The front of a household robot rides on a small swivelling wheel. Design the wheel.

Its neighbours, measured from the middle of the axle:
- a steel axle, 4 mm in diameter, held 11.5 mm above the floor;
- a pocket 25 mm long and 21.2 mm wide, whose corners are cut off by a circle 38.4 mm across, centred 7 mm ahead of the axle.

It runs at up to 0.3 m/s on hard floors and carpet, among hair and grit. Coming off a door sill it can briefly carry the whole robot, 30 N. It should swivel easily, must not mark floors, and has to run without oil. One per robot, 20,000 a year.

Nylon runs dry on steel and wears slowly, so PA6 needs no bush or oil here. It is one piece, and the halves of its mould meet at its middle.

The axle's height fixes the diameter at 23 mm. The width of 20 mm leaves 0.6 mm to the pocket on each side. A straight cylinder of that size would hit the pocket's rounded rear: 10 mm off centre the circle leaves only 9.4 mm behind the axle. So the tread is barrel-shaped and falls to a radius of 8.7 mm at its ends. Ends of 9.1 mm would clear by 0.3 mm while the wheel runs in the middle, but nothing holds it there: before it had slid 0.5 mm along the axle, its edge would rub on the rounded rear, and against the pocket's side the circle leaves only 9.0 mm. Ends of 8.7 mm clear by 0.3 mm even there, and leave the rim 0.9 mm thick at its edges. The crown also touches the floor near the middle, which makes swivelling easier.

Both sides are cored out, leaving a rim, a hub and a 2 mm web between them, so most of the thick lump is gone. The rim is still 3.9 mm thick under the crown, almost twice the web, and a slight sink must be expected there. The bore is 4.12 mm in the middle and opens to 4.4 mm at the ends, which lets both core pins draw out.

CAD program (OpenSCAD, mm):

```openscad
// Caster roller, stood on end: its axle lies along z, and the origin is in the middle of the axle.

$fn = 96;

CASTER_D = 23;
CASTER_W = 20;
CASTER_AXLE_D = 4;

r = CASTER_D / 2;
w = CASTER_W / 2;
bore = CASTER_AXLE_D / 2;
end = r - 2.8;  // clears the pocket's rounded rear even when the wheel has slid against the pocket's side

// The crowned tread is an arc through (end, -w), (r, 0) and (end, w).
crown_r = (w * w + (r - end) * (r - end)) / (2 * (r - end));
crown_angle = asin(w / crown_r);
crown_steps = 32;

module roller() {
    rotate_extrude()
        polygon(concat(
            [
                [end, w], [7.8, w], [7.6, 1], [3.9, 1], [3.7, w],
                [bore + 0.2, w], [bore + 0.06, 0], [bore + 0.2, -w],
                [3.7, -w], [3.9, -1], [7.6, -1], [7.8, -w], [end, -w]
            ],
            [
                for (i = [1 : crown_steps - 1])
                    let (a = crown_angle * (2 * i / crown_steps - 1))
                        [r - crown_r + crown_r * cos(a), crown_r * sin(a)]
            ]
        ));
}

roller();
```
